Each rear leg of a tool carrier is a box with a service opening above its floor plate, and this part closes the foot of that opening and ties the leg's front and rear walls together. Heights count from the floor plate's top. The walls' inner faces are 203.9 mm apart. A rib, 6.35 mm thick and centred at 40 mm, butts on the inner side next to each wall and brings up to 7.6 kN along the leg's depth from a lift's brace. On one leg a deck plate with its top at 57.2 mm is welded to the outer side. The gearmotor is taken out over this part, with its underside raised to 61 mm, and a cover closes the opening above. Forty a year.

The height is settled from both sides: it must reach the deck plate's top at 57.2 mm, and the gearmotor passes at 61. At 57.2 mm high it leaves nearly 4 mm for the gearmotor.

The part is a plain rectangle, 203.9 x 57.2 mm, laser-cut from 6.35 mm S355 and welded to floor and both walls, then powder-coated with the leg. When only one lift is loaded, its brace pulls one wall outward and the strip carries that to the other wall: 7,600 / (57.2 x 6.35) = 21 MPa on average. The rib pulls 11.4 mm above the strip's middle, which adds 7,600 x 11.4 / (6.35 x 57.2² / 6) = 25 MPa at the top edge. It also pulls on the inner face, 3.2 mm from the middle of the thickness, which adds 7,600 x 3.2 / (57.2 x 6.35² / 6) = 63 MPa on that face: 109 MPa in all where the two meet, against a yield strength of 355. The thickness equals the ribs', so neither side of those joints is the weaker.

There are no holes and no folds. The cover's screws go into tabs on the walls, and a fold along the top would stand in the gearmotor's way.

The part in CadQuery (millimetres):

```python
"""Leg sill.

z counts from the ground: the floor plate's top, from which the brief counts heights, lies at z = 889.76.
x points out through the service opening, and y runs from wall to wall, with 0 midway.
"""

import cadquery as cq

T3 = 3.04
T5 = 4.76
T6 = 6.35
LEG_HALF = 105
LEG_OUT = 26
LEG_FLOOR = 885
LEG_INSIDE = LEG_HALF - T3
FLOOR_TOP = LEG_FLOOR + T5
SPINE_TOP = 947

result = cq.Workplane("XY", origin=(LEG_OUT - T6, 0, FLOOR_TOP)).box(
    T6, 2 * LEG_INSIDE, SPINE_TOP - FLOOR_TOP, centered=(False, True, False)
)
```
